- What it does: gives the encoder of a servo actuator something fixed to hold on to, behind the turning rotor.
- Datum: the bearing housing's rear face, z rearward. The housing has a 74 mm bore and room for M4 threads 41 mm from the axis.
- A cover of 94 mm bore surrounds this part.
- The motor's leads come out of the housing's rear face through an 8 mm hole, 49 mm from the axis, where the cover widens to 54 mm from the axis to make room for them.
- Turning parts to clear: a lock nut of 65 mm, which ends 4 mm inside the bore, and a drive plate of 44 mm with its screw heads, up to z = 4.
- Encoder: 140 g, carried by its own shaft. A thin spring strip keeps it from turning and needs two M3 threads, 27.5 mm each side of the axis, on a face at z = 14.
- The torque is negligible.
- 300 a year.

The encoder rides on the shaft and weighs 140 g, so strength decides nothing here. What counts is a steady face in the right place and clearance from what turns. All of that is round, so I turn the stay from 6061 bar and drill it in a jig.

A pilot 4 mm long centres it in the 74 mm bore. An 89 mm flange, 4 mm thick, fits inside the cover and takes three M4 screws. The cover has room for 92 mm, but a flange of that size would cover 1 mm of the lead hole, and its sharp edge could chafe the motor's leads. At 89 mm it clears the hole by 0.5 mm and still leaves 1.25 mm outside the screw holes, and its edges are rounded to 0.5 mm. From there a 62 mm tube rises to z = 14, where the two M3 threads for the spring strip are tapped.

The bore is 48 mm and leaves 2 mm round the drive plate. The pilot's end would come level with the lock nut, so it is recessed 3 mm deep and 68 mm wide. That leaves 3 mm in front of the nut, and 1.5 mm around it if it sits further out.

CAD program (FreeCAD, mm):

```python
"""Encoder stay.

z runs forward here: the housing's rear face, the brief's z = 0, lies at STAY_AT = -254, and the brief's z = 14 at -268.
HOUSING_REAR is the shoulder 2 mm further forward, where the cover seats.
"""

import math
import FreeCAD as App
import Part
from FreeCAD import Vector

HOUSING_REAR = -252
COVER_SPIGOT = 2
STAY_FLANGE_D, STAY_D, STAY_END, STAY_SCREW_R, ENCODER_D, ENCODER_SCREW_R = 89, 62, -268, 41, 48, 27.5
STAY_FLANGE_ROUND = 0.5                                     # the motor's leads pass the flange's edge, 0.5 away
STAY_PILOT_L = 4
STAY_RELIEF = (68, 3)
STAY_AT = HOUSING_REAR - COVER_SPIGOT
PITCH = {3: 0.5, 4: 0.7, 5: 0.8, 6: 1, 8: 1.25, 10: 1.5, 12: 1.75}
CORE = {3: 2.5, 4: 3.3, 5: 4.2, 6: 5, 8: 6.8, 10: 8.5, 12: 10.2}
CLEAR = {3: 3.4, 4: 4.5, 5: 5.5, 6: 6.6, 8: 9, 10: 11, 12: 13.5}
LEAD_IN, M3_DEPTH = 0.6, 7
SPIGOT_FIT = 0.1
UP, DOWN = Vector(0, 0, 1), Vector(0, 0, -1)


def polar(radius, *angles):
    return [(radius * math.cos(math.radians(a)), radius * math.sin(math.radians(a))) for a in angles]


def hole(d, depth, point, direction):
    return Part.makeCylinder(d / 2, depth, point, direction)


def tapped(d, depth, point, direction):
    """A blind tapped hole: the thread at its major diameter, and the tap drill three pitches deeper."""
    thread = hole(d, depth, point, direction)
    drill = hole(CORE[d], depth + 3 * PITCH[d], point, direction)
    return [thread, drill]


def turned(profile):
    """Revolves a profile of (diameter, z) about the z axis."""
    points = [Vector(d / 2, 0, z) for d, z in profile]
    face = Part.Face(Part.makePolygon(points + points[:1]))
    return face.revolve(Vector(0, 0, 0), Vector(0, 0, 1), 360)


def shaft_end(d, z, toward, size=LEAD_IN):
    """Two profile points: the face and the chamfer of a shaft's end at z; toward is the way its length runs."""
    return [(d - 2 * size, z), (d, z + toward * size)]


def bore_end(d, z, toward, size=LEAD_IN):
    return [(d + 2 * size, z), (d, z + toward * size)]


STAY_SCREW_SPOTS = polar(STAY_SCREW_R, 0, 120, 240)
ENCODER_SCREW_SPOTS = polar(ENCODER_SCREW_R, 90, 270)
SHOULDER_BORE = 74
STAY_FLANGE_AT, STAY_FACE = STAY_AT - 4, STAY_AT + STAY_PILOT_L
STAY_OUTSIDE = [(STAY_D, STAY_END), (STAY_D, STAY_FLANGE_AT), (STAY_FLANGE_D, STAY_FLANGE_AT), (STAY_FLANGE_D, STAY_AT), (SHOULDER_BORE - SPIGOT_FIT, STAY_AT),
                *shaft_end(SHOULDER_BORE - SPIGOT_FIT, STAY_FACE, -1)[::-1]]
STAY_BORE = [*bore_end(ENCODER_D, STAY_END, 1), (ENCODER_D, STAY_FACE - STAY_RELIEF[1]), (STAY_RELIEF[0], STAY_FACE - STAY_RELIEF[1]), (STAY_RELIEF[0], STAY_FACE)]

stay = turned(STAY_OUTSIDE + STAY_BORE[::-1])
rims = [e for e in stay.Edges if isinstance(e.Curve, Part.Circle) and abs(2 * e.Curve.Radius - STAY_FLANGE_D) < 0.01]
stay = stay.makeFillet(STAY_FLANGE_ROUND, rims)

holes = [hole(CLEAR[4], 4, Vector(x, y, STAY_AT), DOWN) for x, y in STAY_SCREW_SPOTS]
for x, y in ENCODER_SCREW_SPOTS:
    holes += tapped(3, M3_DEPTH, Vector(x, y, STAY_END), UP)
for tool in holes:
    stay = stay.cut(tool)

result = stay
Part.show(result)
```
